Where a drone's arm tube meets its fork, something has to join them. Measure x along the arm from the fork's centre.

The tube begins at x 45. Its bore is octagonal, 23 mm wide and 36 high with 6.4 mm bevels, and its wall is 1 mm. It has 3.4 mm holes above and below at x 59. Outside it measures 25 x 38 mm.

The fork is two plates, each 2.5 mm thick with 33 mm between them, ending at x 27.8. Each has holes for M4 screws at x 21.5, 8.5 mm either side of the centre line. Two other members share the fork at 120 degrees, so stay beyond x 12.

A rotor lifts with 78 N at x 474. A motor's supply loom passes through; it needs a way 20 mm high and 15 wide. The joint must have no play. Annual need: 150, exposed to rain.

The part bridges two shapes, so I mill it from 6061-T6 in three steps. A tongue, 25 x 33 mm, fills the gap between the fork plates from x 15 to 28. A collar, 26 x 38 mm, gives the tube a shoulder at x 45. An octagonal plug then reaches 26 mm into the bore, with 0.1 mm all round for adhesive. M3 threads above and below draw the thin tube wall onto it.

The fork's screws see 78 N × 452 mm = 35 N m. Across plates 35.5 mm apart that is about 1 kN, shared by two M4 screws.

The loom's slot runs through the tongue. From x 30 outward it widens to a 19 x 27 mm room, which saves mass. The plug's root still has about 2,300 mm³ in bending, so 33 N m gives 15 MPa. It is milled from both ends, and the cross threads follow in a jig.

The part in CadQuery (millimetres):

```python
"""Tube plug."""

import math
import cadquery as cq

PITCH = {2: 0.4, 2.5: 0.45, 3: 0.5, 4: 0.7, 5: 0.8}  # ISO metric coarse
LEAD_IN = 0.5
TUBE_W, TUBE_H, TUBE_BEVEL, TUBE_EDGE = 25, 38, 7, 3  # drawn over a mandrel: outside and bore hold +-0.1
TUBE_WALL = 1
WAY_W, WAY_H = 15, 20
FORK_T = 2.5
TONGUE_H, TONGUE_FROM, TONGUE_SCREW = TUBE_H - 2 * FORK_T, 15, (21.5, 8.5)
COLLAR_FROM = 28
TUBE_FROM = 45
PLUG_L, PLUG_PLAY, PLUG_ROOM, PLUG_FLOOR, PLUG_SCREW = 26, 0.1, (19, 27), 2, 14  # the screws draw the thin wall onto the plug


def corners(wide, long):
    return [(x * wide / 2, y * long / 2) for x in (-1, 1) for y in (-1, 1)]


PLUG_H = TUBE_H / 2 - TUBE_WALL - PLUG_PLAY
# kind, d, at, along, depth; kind: tap (through), blind (tapped)
PLUG_HOLES = [
    *(("blind", 4, (TONGUE_SCREW[0], y, z), (0, 0, -z), 6.5) for y, z in corners(2 * TONGUE_SCREW[1], TONGUE_H)),
    *(("tap", 3, (TUBE_FROM + PLUG_SCREW, 0, s * PLUG_H), (0, 0, -s), 5) for s in (-1, 1))]


def drill(body, holes):
    """Cuts a table of holes into the body; a blind thread has three pitches of tap drill under it."""
    for kind, d, at, along, depth in holes:
        start = cq.Workplane(cq.Plane(origin=at, normal=along))
        body = body.cut(start.circle(d / 2).extrude(depth))
        if kind == "blind":
            body = body.cut(start.circle((d - PITCH[d]) / 2).extrude(depth + 3 * PITCH[d]))
    return body


def octagon(inset=0):
    """The arm tube's outer section, or one that lies so far inside it."""
    return (
        cq.Sketch()
        .rect(TUBE_W - 2 * inset, TUBE_H - 2 * inset)
        .vertices()
        .chamfer(TUBE_BEVEL - inset * (2 - math.sqrt(2)))
        .reset()
        .vertices()
        .fillet(TUBE_EDGE - inset)
        .reset()
    )


def across(x):
    return cq.Workplane("YZ", origin=(x, 0, 0))


tongue = across(TONGUE_FROM).rect(TUBE_W, TONGUE_H).extrude(COLLAR_FROM - TONGUE_FROM)
collar = (
    across(COLLAR_FROM)
    .rect(TUBE_W + 1, TUBE_H)
    .extrude(TUBE_FROM - COLLAR_FROM)
    .edges("|X")
    .chamfer(FORK_T)
)
spigot = (
    across(TUBE_FROM)
    .placeSketch(octagon(TUBE_WALL + PLUG_PLAY))
    .extrude(PLUG_L)
    .faces(">X")
    .edges()
    .chamfer(LEAD_IN)
)
room = across(COLLAR_FROM + PLUG_FLOOR).rect(*PLUG_ROOM).extrude(TUBE_FROM).edges("|X").fillet(6.5)
way = across(0).slot2D(WAY_H, WAY_W, 90).extrude(TUBE_FROM)

plug = tongue.union(collar).union(spigot).cut(room).cut(way)
plug = drill(plug, PLUG_HOLES)

result = plug
```
